- Covers the channel in a moving plate tray where a small spring and a sliding pusher lie, and keeps both from rising out.
- Datum: the front one of two M3 threads in the tray's flat top; x to the right, y to the back, mm. The second thread is at (0, 40).
- The channel runs from x = 5 to 20 and ends at y = 22. A slot from x = 13 to 20 carries on behind it to y = 74.5.
- The spring, 5 across, lies along y at x = 8.5, from y = 2 to 22, 0.5 below the tray's top. The pusher's top is 0.2 below it and slides up to 9 along y.
- Room: the plate's lead-in ends at y = -12, and the tray's right edge is at x = 24. An optical part passes 3.5 above the tray, over lid and screw heads.
- The spring pushes with 1.6 to 4.3 N, along y. Wiped with 70% ethanol.
- 200 a year.

Only 3.5 mm are free above the tray, and the screw heads need part of that. A flat lid of 1 mm stainless sheet leaves room for low button heads of 1.65 mm: 2.65 mm in all. The spring pushes along the lid, not against it, so 1 mm is stiff enough, and stainless steel needs no coat against ethanol.

The lid is 28 x 52 mm. It reaches from 6 mm ahead of the front screw to 6 mm behind the rear one, which covers the whole spring and the start of the slot. In front it stays 6 mm clear of the plate's lead-in, and on the right 1 mm inside the tray's edge. Two 3.4 mm holes take the M3 screws, both on one side because the channel fills the other.

It is laser cut and tumbled, since fingers and grippers come near its edges; the corners have a 3 mm radius.

The model, in build123d:

```python
"""Pusher lid. The origin is the middle of the plate's place in the tray, at the height of the tray's top; the brief's datum, the front thread, is at (50, 58)."""

from build123d import *

LID_BOLTS = [(50, 58), (50, 98)]
CLEAR = {3: 3.4, 4: 4.5, 5: 5.5, 6: 6.6, 8: 8.4}
WAYS = {"+z": (0, 0, 0), "-z": (180, 0, 0), "+x": (0, 90, 0), "-x": (0, -90, 0), "+y": (-90, 0, 0), "-y": (90, 0, 0)}


def at(x, y, z, way="+z", turn=0):
    """A place whose z axis points that way."""
    return Location((x, y, z), WAYS[way]) * Rot(0, 0, turn)


def on(z, points, way="+z"):
    return [at(x, y, z, way) for x, y in points]


def slab(x0, x1, y0, y1, z0, z1, r=0):
    """A block between limits, its upright edges rounded by r."""
    with BuildPart() as block:
        with BuildSketch(Plane.XY.offset(z0)), Locations(((x0 + x1) / 2, (y0 + y1) / 2)):
            RectangleRounded(abs(x1 - x0), y1 - y0, r) if r else Rectangle(abs(x1 - x0), y1 - y0)
        extrude(amount=z1 - z0)
    return block.part


def rods(places, d, length):
    """Cylinders that run in from each place, against its z axis."""
    return [place * Solid.make_cylinder(d / 2, length, Plane.XY.offset(-length)) for place in places]


def cut(*tools):
    for tool in tools:
        add(tool, mode=Mode.SUBTRACT)


with BuildPart() as lid:
    add(slab(45, 73, 52, 104, 0, 1, 3))
    cut(rods(on(1, LID_BOLTS), CLEAR[3], 1))

result = lid.part
```
